Between the copper current plate of a fuel cell stack and its aluminium end plate, something must keep hydrogen in and electricity apart. Both faces are 64 × 96 mm. From their middle, sleeves of 4 mm diameter pass at (±13, ±42), and gas at 0.5 bar goes through a 5 mm passage at (0, 40).

The end plate has an open gas groove, 4 mm wide, running from that passage down to (0, −31), and this part has to close it. The stack reaches 59 V and about 66 °C, with damp hydrogen inside, and four rods squeeze it with about 4 kN in all. Make 20 a year.

One soft sheet can do both jobs. Silicone insulates, stands the heat and damp, and follows small errors in the metal faces. Twenty a year are laser cut from flat sheet, without a die.

The sheet covers the full 64 × 96 mm, so the groove is closed along its whole length and the pressure isn't concentrated on a narrow rim. The average is 4,000 / 6,144 = 0.65 MPa, thirteen times the gas pressure. The only openings are four 4.2 mm holes for the sleeves and one 5 mm gas hole.

It is 1 mm thick and stays close to that when fitted. That thickness also keeps the copper well away from the end plate at 59 V.

The stack's layout allows 0.2 mm of squeeze, but this sheet won't give it. Solid silicone keeps its volume, so 0.2 × 6,144 = 1,229 mm³ would have to flow out at the edges and into the gas groove. Between faces that grip it, 0.65 MPa takes up a few hundredths at most. So tighten the rods to their 4 kN, never until the sheet measures 0.8 mm. The stack then comes out up to 0.2 mm longer at each end, which the slotted screw holes of its housing take up.

The part in OpenSCAD (millimetres):

```openscad
// Gasket.

$fn = 96;

CELL = [64, 96];
GASKET_T = 1;
TIE_RODS = [26, 84];
TIE_HOLE = 4.2;
MANIFOLD_V = 40;
MANIFOLD_D = 5;

module corners(width, height) {
    for (i = [-1, 1], j = [-1, 1])
        translate([i * width / 2, j * height / 2])
            children();
}

module cell_outline(manifolds = [-1, 1]) {
    difference() {
        square(CELL, center = true);
        corners(TIE_RODS[0], TIE_RODS[1])
            circle(d = TIE_HOLE);
        for (side = manifolds)
            translate([0, side * MANIFOLD_V])
                circle(d = MANIFOLD_D);
    }
}

module gasket() {
    linear_extrude(height = GASKET_T)
        cell_outline(manifolds = [1]);
}

gasket();
```
